A lantern's glass door, weighing 2.7 N, hangs on two small hinges with loose 2 mm pins, and this is the half of each hinge that belongs to the door. Measured from the pin's axis, the back of the door's upright is 1.1 mm behind; the upright is 5.5 mm wide, with its rounded outer edge 2.6 mm to the side, and the body's post is 2.6 mm behind and must not be touched. The mating half takes the lower or upper 17.5 mm of a 35 mm hinge. If the open door is pushed against its stop, each hinge sees about 50 N sideways; it works outdoors and without oil, and 800 are needed a year.

Only 1.5 mm is free between upright and post, so the leaf has to be thin and lie flat in that gap. I use 1 mm S235 strip, which leaves 0.5 mm to the post.

The strip is laser-cut and curled round a rod through 290 degrees. That gives a 2.2 mm bore, 0.2 mm over the pin, so it turns freely without oil. The barrel is 4.2 mm across and leaves about 0.5 mm beside the upright's rounded edge, a gap that a fillet of solder can fill.

The leaf runs 8 mm from the axis, to the inner edge of the upright, so it is hidden behind it. It narrows from 17.5 to 15.5 mm. About 60 mm2 lies on the flat of the upright, 3.7 mm wide and 16 mm long. Its middle is 6.1 mm from the axis, so 50 N square to the leaf also pries at the solder with 305 Nmm. That is 305 / (16 x 3.7² / 6) = 8.4 N/mm2, and with the direct 0.8 about 9 N/mm2 at the edge of the joint. Soft solder bears over 20 N/mm2 in a short push, so it holds, and the fillet along the barrel helps it.

At 17.5 mm long, the barrel fills exactly its half of the hinge.

The part in FreeCAD (millimetres):

```python
"""Knuckle. The origin is the middle of the bore; the leaf runs toward -x."""

import FreeCAD as App
import Part
from FreeCAD import Vector

STOUT = 1  # thickness of the strip
BORE = 2.2
KNUCKLE = 17.5
LEAF = 8
LEAF_END = 15.5
CURL = 290
BARREL_R = BORE / 2 + STOUT


leaf = Part.Face(Part.makePolygon([
    Vector(-LEAF, BARREL_R, -LEAF_END / 2),
    Vector(0, BARREL_R, -KNUCKLE / 2),
    Vector(0, BARREL_R, KNUCKLE / 2),
    Vector(-LEAF, BARREL_R, LEAF_END / 2),
    Vector(-LEAF, BARREL_R, -LEAF_END / 2),
])).extrude(Vector(0, -STOUT, 0))
curl = Part.Face(Part.makePolygon([
    Vector(0, BORE / 2, -KNUCKLE / 2),
    Vector(0, BARREL_R, -KNUCKLE / 2),
    Vector(0, BARREL_R, KNUCKLE / 2),
    Vector(0, BORE / 2, KNUCKLE / 2),
    Vector(0, BORE / 2, -KNUCKLE / 2),
])).revolve(Vector(0, 0, 0), Vector(0, 0, -1), CURL)
knuckle = leaf.fuse(curl).removeSplitter()

result = knuckle
Part.show(result)
```
